- Closes the dry can of a pool robot, at 2 m depth. Datum: centre of the can's rim; y along the travel, heights up, mm.
- Can: bore 110, O-ring 116 x 3, six 3.5 screws on radius 67.5, a 2.6 x 4 key at 30°, radius 64.7.
- Hood: a 46 hole at y 11.5; underside 53 high round the hole and its screws, 60.5 over the water sensor. Three 3.5 screws round that hole, radius 39, at 30°, 150° and 270°, carry the 1.65 kg unit.
- Charging socket, 75.5 high in that hole: M13, flats 11.6, O-ring 13 x 1.5.
- Lamp, 3 diameter, 15 from the socket toward -y.
- A knob's magnet passes on radius 28 round the socket; a reed switch, 20 x 5 x 4, must lie under it at y 39.
- Water sensor: two M4 screws at (±24, -33), O-rings 4 x 1.5; a wet lid mustn't bridge them.
- Inside: board and wires up to 48 high.
- 30,000 a year.

Switch, charging socket, lamp and water sensor meet the dry room here, so each opening gets its own seal, and whatever can do without an opening does. The reed switch lies in a cradle under the 3 mm roof and feels the magnet through it. The three hanging screws enter blind bosses, so they can't leak.

PC-ABS keeps the flange flat between its six screws, and pairs of gussets stiffen each lug. A collar drops into the can's bore to centre the lid, and a notch fits the key.

The roof stands 51.5 high, which leaves 48.5 inside for the wires. A neck 42.8 across rises from it through the hood. On top, a flatted hole keeps the socket from turning, over a gland 1.15 deep that squeezes its O-ring by 23 %. The lamp is potted in a well beside it.

The sensor's screws stand on turrets 5 high, which shed water and break the film between them.

The part in FreeCAD (millimetres):

```python
"""Housing lid. Heights (z) count from the pool's floor: the can's rim, the brief's datum, is at z = 170."""

import math
import FreeCAD as App
import Part
from FreeCAD import Vector

DRAFT = 1  # usual draft, degrees
RIB_DRAFT = 0.6
WALL = 3  # of the lid, of the can below it and of the hood above it
KNOB_Y = 11.5
COLLAR_SCREW_R = 39
COLLAR_FLOOR = 226
LAMP_R = 15
CAN_R = 58
CAN_RIM = 170
FLANGE_R = 64.5
LID_R, LID_TOP, LID_SCREW_R, LID_SCREWS = 52, 221.5, 67.5, 6
NECK_R, NECK_TOP, SOCKET_WALL, SOCKET_FLATS = 21.4, 245.5, 5.5, 11.6
PROBES, TURRET_H = [Vector(-24, -33, 0), Vector(24, -33, 0)], 5  # the water sensor's screws stand on turrets, which shed the water
REED_Y, REED_L, REED_W = 39, 20, 5
SMALL_GLAND = 1.15  # depth for an O-ring of cord 1.5
PILOT = 2.9
CLEAR = 3.9
KNOB = Vector(0, KNOB_Y, 0)
ORIGIN, Z_AXIS = Vector(0, 0, 0), Vector(0, 0, 1)


def tan(angle):
    return math.tan(math.radians(angle))


def polar(r, angle):
    return Vector(r * math.cos(math.radians(angle)), r * math.sin(math.radians(angle)), 0)


COLLAR_SCREWS = [KNOB + polar(COLLAR_SCREW_R, a) for a in (30, 150, 270)]
LID_EARS = [polar(LID_SCREW_R, 360 / LID_SCREWS * k) for k in range(LID_SCREWS)]


def outline(points, y=0):
    """A face in the XZ plane, or parallel to it at y."""
    corners = [Vector(x, y, z) for x, z in points]
    return Part.Face(Part.makePolygon(corners + corners[:1]))


def turned(*points):
    """An outline of (radius, z), turned about Z."""
    return outline(points).revolve(ORIGIN, Z_AXIS, 360)


def post(d, z0, z1, draft=DRAFT):
    """A round post, d across at z0, that narrows toward z1."""
    return turned((0, z0), (d / 2, z0), (d / 2 - abs(z1 - z0) * tan(draft), z1), (0, z1))


def rectangle(w, l, z, r=0):
    """A centred rectangular wire at height z, with corners of radius r."""
    x, y = w / 2 - r, l / 2 - r
    corners = [Vector(x, y, z), Vector(-x, y, z), Vector(-x, -y, z), Vector(x, -y, z)]
    if not r:
        return Part.makePolygon(corners + corners[:1])
    arcs = [[c + polar(r, 90 * k + a) for a in (0, 45, 90)] for k, c in enumerate(corners)]
    edges = []
    for k, arc in enumerate(arcs):
        edges.append(Part.Arc(*arc).toShape())
        edges.append(Part.LineSegment(arc[2], arcs[(k + 1) % 4][0]).toShape())
    return Part.Wire(edges)


def block(w, l, z0, z1, draft=DRAFT, r=0):
    """A block, w by l at z0, that narrows toward z1 (or widens, with a negative draft)."""
    inset = abs(z1 - z0) * tan(draft)
    end = rectangle(w - 2 * inset, l - 2 * inset, z1, r and r - inset)
    return Part.makeLoft([rectangle(w, l, z0, r), end], True, True)


def copies(shape, places):
    return [shape.translated(p) for p in places]


def lid_lug(z0, z1):
    """It carries one of the lid's screws beyond the flange."""
    return block(17, 13, z0, z1, r=3).translated(Vector(LID_SCREW_R - 4, 0, 0))


def lid_form(t):
    form = turned((0, CAN_RIM - 2 * t), (CAN_R - 0.6 - t * 1.6, CAN_RIM - 2 * t), (CAN_R - 0.8 - t * 1.55, CAN_RIM + 1), (LID_R - t, LID_TOP - t),
                  (0, LID_TOP - t))
    form = form.makeFillet(4 - t, [e for e in form.Edges if e.CenterOfMass.z > LID_TOP - t - 0.1])
    neck = turned((0, LID_TOP - 6), (NECK_R + 0.32 - t, LID_TOP - 6), (NECK_R - t, NECK_TOP - 0.6 - t), (NECK_R - 0.6 - t, NECK_TOP - t),
                  (0, NECK_TOP - t))
    return form.fuse(neck.translated(KNOB)).removeSplitter()


def flatted(d, flats, z0, z1):
    """Round, between two flats."""
    return post(d, z0, z1, 0).common(block(flats, 2 * d, z0, z1, 0))


lid = lid_form(0)
lid = lid.fuse(post(2 * FLANGE_R, CAN_RIM, CAN_RIM + WALL))
gusset = outline([(CAN_R - 3.5, CAN_RIM + 2), (LID_SCREW_R + 2.5, CAN_RIM + 2), (CAN_R - 3.5, CAN_RIM + 17)], -7).extrude(Vector(0, 14, 0))
rib = block(40, 1.8, CAN_RIM + 1, CAN_RIM + 18, RIB_DRAFT)
ribs = [gusset.common(rib.translated(Vector(CAN_R, y, 0))) for y in (-4.9, 4.9)]
lug = lid_lug(CAN_RIM, CAN_RIM + WALL)
turns = [360 / LID_SCREWS * k for k in range(LID_SCREWS)]
lid = lid.fuse([lug.rotated(ORIGIN, Z_AXIS, a) for a in turns]).removeSplitter()
lid = lid.fuse([s.rotated(ORIGIN, Z_AXIS, a) for a in turns for s in ribs])
lid = lid.fuse(turned((0, CAN_RIM), (CAN_R - WALL - 0.25, CAN_RIM), (CAN_R - WALL - 0.35, CAN_RIM - 2.5), (CAN_R - WALL - 0.8, CAN_RIM - 3),
                      (0, CAN_RIM - 3)))  # pilot
lid = lid.removeSplitter().cut(lid_form(WALL))
lid = lid.cut(copies(post(CLEAR, CAN_RIM, CAN_RIM + WALL, 0), LID_EARS))
key = block(3.2, 4.6, CAN_RIM, CAN_RIM + WALL, 0).translated(Vector(FLANGE_R + 0.2, 0, 0))
lid = lid.cut(key.rotated(ORIGIN, Z_AXIS, 180 / LID_SCREWS))  # the lid fits one way only

# blind bosses: the unit hangs from the hood on these three screws
lid = lid.fuse(copies(post(7.6, LID_TOP - 2, COLLAR_FLOOR - WALL), COLLAR_SCREWS))
lid = lid.fuse(copies(post(7.6, LID_TOP - 2, LID_TOP - 10), COLLAR_SCREWS)).removeSplitter()
lid = lid.cut(copies(post(PILOT, COLLAR_FLOOR - WALL, LID_TOP - 7.5, RIB_DRAFT), COLLAR_SCREWS))
web = block(4, 6, LID_TOP - 2.5, LID_TOP - 10).translated(Vector(COLLAR_SCREW_R + 3.5, 0, 0))
for turn in (30, 150):  # webs tie two of the bosses to the wall
    lid = lid.fuse(web.rotated(ORIGIN, Z_AXIS, turn).translated(KNOB))
lid = lid.removeSplitter()

# the socket's flats keep it from turning; its flange seats on the neck, over the gland of an O-ring 13 x 1.5
lid = lid.fuse(post(19, NECK_TOP - 1, NECK_TOP - SOCKET_WALL).translated(KNOB)).removeSplitter()
lid = lid.cut(flatted(13.2, SOCKET_FLATS + 0.2, NECK_TOP - SOCKET_WALL, NECK_TOP).translated(KNOB))
lid = lid.cut(post(17.2, NECK_TOP, NECK_TOP - SMALL_GLAND, 0).translated(KNOB))

# the lamp is potted with epoxy in this well
lamp = KNOB + Vector(0, -LAMP_R, 0)
lid = lid.fuse(post(8.6, NECK_TOP - 1, NECK_TOP - WALL - 4).translated(lamp)).removeSplitter()
lid = lid.cut(post(5.6, NECK_TOP - WALL - 4, NECK_TOP - WALL).translated(lamp))
lid = lid.cut(post(3.1, NECK_TOP - 4, NECK_TOP, 0).translated(lamp))

# each has the gland of an O-ring 4 x 1.5
lid = lid.fuse(copies(post(11, LID_TOP + TURRET_H, LID_TOP - 1, -DRAFT), PROBES)).removeSplitter()
lid = lid.cut(copies(post(4.4, LID_TOP + TURRET_H, LID_TOP - WALL - 1, RIB_DRAFT), PROBES))
lid = lid.cut(copies(post(7.7, LID_TOP + TURRET_H, LID_TOP + TURRET_H - SMALL_GLAND, 0), PROBES))

# a cradle for the reed switch
reed = Vector(0, REED_Y, 0)
lid = lid.fuse(block(REED_L + 3.4, REED_W + 3.4, LID_TOP - 1, LID_TOP - WALL - 1.8).translated(reed)).removeSplitter()
lid = lid.cut(block(REED_L + 0.4, REED_W + 0.4, LID_TOP - WALL, LID_TOP - WALL - 2, -DRAFT).translated(reed))

result = lid.removeSplitter()
Part.show(result)
```
